A crawler's motor bay needs a lid that also carries the camera lift. Counting from the middle axle on the centre plane (x forward, z up), the bay opens from x -156 to 127, 67 mm wide with 10.5 mm corners, in a face at z 38 that is 86 mm wide, starts at x -170, is cut by the camera head's recess from x 140, and holds the seal in a groove whose middle runs 1.9 mm outside the bay's edge; the lift's rails stand at z 41 on feet with M4 screws at x -146, 48, 74 and 122, 21 mm to each side, and a 110 x 60 mm circuit board hangs below with its upper face at z 27, its centre at x 62 and its holes 50 mm along and 25.5 mm across from there. With the lift down, a 22 mm gas spring lies along the centre with its axis at z 53.5, and a 6 mm lead folds flat under its rear end between x -118 and -62 before entering the bay at x 27, 19 mm to the right; the gas inside reaches 0.7 bar, the water outside 1 bar, and 200 are needed a year.

This lid is a cover and a foundation at once. It is milled from 6061-T6: a 3 mm flange on the hull's rim, and a plug that goes 7 mm into the bay. The 10 mm in the middle lets the rails' M4 threads end blind, so they need no seals.

Gas at 0.7 bar pushes with 0.07 x 287 x 71 = 1,430 N inside the seal. Fourteen countersunk M3 screws share it, about 100 N each.

The gas spring's underside would pass only 1.5 mm above the lid. A gutter 2.5 mm deep makes that 4 mm. Under the spring's rear end, a tray 4.5 mm deep and 48 mm wide takes the folded lead.

Four bosses reach down to the board and are tapped from below. One M8 hole takes the lead's sealed entry.

CAD program (FreeCAD, mm):

```python
"""Hull lid."""

import FreeCAD as App
import Part
from FreeCAD import Vector

HULL_REAR = -170
HULL_HALF = 43
HULL_TOP = 38
NOSE_RECESS = 140
BAY_REAR = -156
BAY_FRONT = 127
BAY_HALF = 33.5
LID_TOP, LID_UNDER = 41, 31
LID_SCREWS = [(x, y) for x in (-140, -78, -16, 46, 108) for y in (-39.5, 39.5)] + [(x, y) for x in (-164.5, 133.5) for y in (-16, 16)]
HULL_BOARD_AT = (62, 0, 27)
HULL_BOARD_HOLES = [(x, y) for x in (-50, 50) for y in (-25.5, 25.5)]
HULL_GLAND = (27, -19)
LEAD_TRAY, LEAD_TRAY_DEPTH = (-118, -62, -24, 24), 4.5  # the lift's lead folds into it, under the gas spring's rod
SPRING_GUTTER = (-106, 118, -10, 10)  # the gas spring lies here when the lift is down; it ends over the lid's spigot
RAIL_TABS, RAIL_SCREW_Y = (-146, 48, 74, 122), 21  # clear of the lift's lead
PITCH = {2: 0.4, 2.5: 0.45, 3: 0.5, 4: 0.7, 5: 0.8, 6: 1, 8: 1.25}
CLEARANCE = {3: 3.4, 4: 4.5, 5: 5.5}
UP, DOWN = 1, -1


def rect(u0, u1, v0, v1, radius, start, end):
    """A block from start to end in z, its upright edges rounded."""
    block = Part.makeBox(u1 - u0, v1 - v0, end - start, Vector(u0, v0, start))
    upright = [e for e in block.Edges if abs(e.tangentAt(e.FirstParameter).z) > 0.9]
    return block.makeFillet(radius, upright)


def moved(points, centre):
    return [(u + centre[0], v + centre[1]) for u, v in points]


def drill(points, level, way, *steps, lead=0):
    """Stepped holes, (diameter, depth) from the mouth inward; lead chamfers the mouth."""
    inward = Vector(0, 0, way)
    holes = []
    for x, y in points:
        top = lead
        if lead:
            r = steps[0][0] / 2
            holes.append(Part.makeCone(r + lead, r, lead, Vector(x, y, level), inward))
        for d, depth in steps:
            holes.append(Part.makeCylinder(d / 2, depth - top, Vector(x, y, level + way * top), inward))
            top = depth
    return holes


def tap(points, level, way, size, depth):
    """Blind threads; the core hole goes two pitches deeper."""
    return drill(points, level, way, (size, depth), (size - PITCH[size], depth + 2 * PITCH[size]))


def countersink(points, level, way, size, depth):
    """For ISO 10642 heads."""
    return drill(points, level, way, (CLEARANCE[size], depth), lead=(2.24 * size - CLEARANCE[size]) / 2)


def rail_screws():
    return [(x, y) for y in (-RAIL_SCREW_Y, RAIL_SCREW_Y) for x in RAIL_TABS]


bosses = moved(HULL_BOARD_HOLES, HULL_BOARD_AT)
lid = rect(HULL_REAR, NOSE_RECESS - 1, -HULL_HALF - 1, HULL_HALF + 1, 3, HULL_TOP, LID_TOP)
lid = lid.fuse(rect(BAY_REAR + 0.2, BAY_FRONT - 0.2, 0.2 - BAY_HALF, BAY_HALF - 0.2, 10.5, LID_UNDER, HULL_TOP))
lid = lid.multiFuse([Part.makeCylinder(7 / 2, LID_UNDER - HULL_BOARD_AT[2], Vector(x, y, HULL_BOARD_AT[2])) for x, y in bosses])
lid = lid.removeSplitter()
lid = lid.cut(rect(*SPRING_GUTTER, 6, LID_TOP - 2.5, LID_TOP))
lid = lid.cut(rect(*LEAD_TRAY, 12, LID_TOP - LEAD_TRAY_DEPTH, LID_TOP))

holes = countersink(LID_SCREWS, LID_TOP, DOWN, 3, 3)
holes += tap(rail_screws(), LID_TOP, DOWN, 4, 6.7)
holes += tap(bosses, HULL_BOARD_AT[2], UP, 3, 7.5)
holes += drill([HULL_GLAND], LID_TOP, DOWN, (8, LID_TOP - LID_UNDER))
for hole in holes:
    lid = lid.cut(hole)

result = lid.removeSplitter()
Part.show(result)
```
